- Holds a cable gland where a hose or motor lead leaves the chassis of a cleaning robot for a deck that moves up and down.
- The gland's axis is vertical and stands 154 mm in from the inner face of the chassis wall, a 4 mm steel plate.
- Gland: M16 thread, 12 mm long, with a 20 mm hexagon above and a 5 mm thick nut, 22 mm across flats, below.
- Between two windows, the wall offers a strip 26 mm high to fix to.
- Load: 50 N up or down at the gland, when someone tugs a hose.
- Damp air under water tanks. The same piece should serve both walls.
- 1,200 a year.

A flat tongue is enough for a 50 N tug. I cut it by laser from 4 mm S235 and weld its square end to the wall, so it is coated with the chassis and needs no screws.

It is 28 mm wide, because the nut measures 25.4 mm over its corners and should bear fully. The root then sees 50 × 154 / (28 × 4² / 6) = 103 MPa, under half the steel's yield, and the tip gives about 2 mm. At 3 mm thick the stress would be 183 MPa and the tip would move more than twice as far.

The 16.5 mm hole leaves 5.75 mm of metal at each side, at the end where bending is least. With the nut, the plate takes up 9 of the thread's 12 mm. The free corners have a 12 mm radius, so hoses and hands meet no point. The shape is symmetrical, so one piece fits left and right.

The model, in CadQuery:

```python
"""Gland bracket."""

import cadquery as cq

FRAME_IN = 234
GLAND_X = 80
GLAND_D = 16
BRACKET = (28, 4)


def make_gland_bracket():
    """Reaches in from a side of the frame to a gland at the origin."""
    wide, thick = BRACKET
    return (
        cq.Workplane("XY", origin=(-wide / 2, 0, -thick))
        .box(FRAME_IN - GLAND_X + wide / 2, wide, thick, centered=(False, True, False))
        .edges("|Z and <X")
        .fillet(12)
        .faces(">Z")
        .workplane(origin=(0, 0, 0))
        .hole(GLAND_D + 0.5)
    )


result = make_gland_bracket()
```
